Two upright posts at the front of a model truck hold a light body shell, which the user lifts off without tools.

- Seat: a flat nylon boss, 8.6 mm across and 5 mm thick, with a 3.2 mm hole. An M3 × 12 screw comes up through it.
- The shell's holes are 6.5 mm wide. Spring clips of 1.5 mm wire lock it from above.
- Different shells sit at different heights: the roof may lie anywhere from 16 to 32 mm above the seat, in steps of 4 mm or less.
- A snagged shell pulls sideways with 20 N at the tip, from any direction.
- Outdoor use; 50 posts a year.

Clip holes in a thin post decide the material. The post is 6 mm thick to pass the shell, and has seven 1.6 mm holes, 3 mm apart, from 15.5 to 33.5 mm up.

The lowest hole is the worst place. With 20 N at the tip, along the hole, the bending moment is 20 × 21 = 420 N mm, and the drilled section sees about 36 MPa before the hole's notch effect, which can double it. Sintered nylon would snap there; 7075 aluminium has ample reserve.

It is turned from bar, cross-drilled in a jig, tumbled to take off the burrs, and anodised. The foot widens to 8.4 mm, nearly the whole boss, to spread the tilting load on the nylon. The M3 thread is 8 mm deep, and the screw reaches 7 mm into it.

CAD program (FreeCAD, mm):

```python
"""Body post."""

import FreeCAD as App
import Part
from FreeCAD import Vector

BODY_POST_L = 36.5
CLIP_HOLES = [BODY_POST_L - 3 * k for k in range(1, 8)]


def rod(a, b, d):
    a, b = Vector(*a), Vector(*b)
    return Part.makeCylinder(d / 2, (b - a).Length, a, b - a)


def turned(points):
    """A solid turned about z from a closed section of (radius, z) points."""
    outline = Part.makePolygon([Vector(r, 0, z) for r, z in [*points, points[0]]])
    return Part.Face(outline).revolve(Vector(0, 0, 0), Vector(0, 0, 1), 360)


POST_THREAD = 8
BODY_POST_SHAPE = [(0, 0), (4.2, 0), (3, 6), (3, BODY_POST_L - 0.8), (2.2, BODY_POST_L), (0, BODY_POST_L)]


def make_body_post():  # aluminium, as sintered nylon would snap at the clip holes
    part = turned(BODY_POST_SHAPE)
    part = part.cut(rod((0, 0, 0), (0, 0, POST_THREAD), 3))  # M3
    part = part.cut(rod((0, 0, 0), (0, 0, POST_THREAD + 1.5), 2.5))
    for z in CLIP_HOLES:
        part = part.cut(rod((0, -4, z), (0, 4, z), 1.6))
    return part.removeSplitter()


result = make_body_post()
Part.show(result)
```
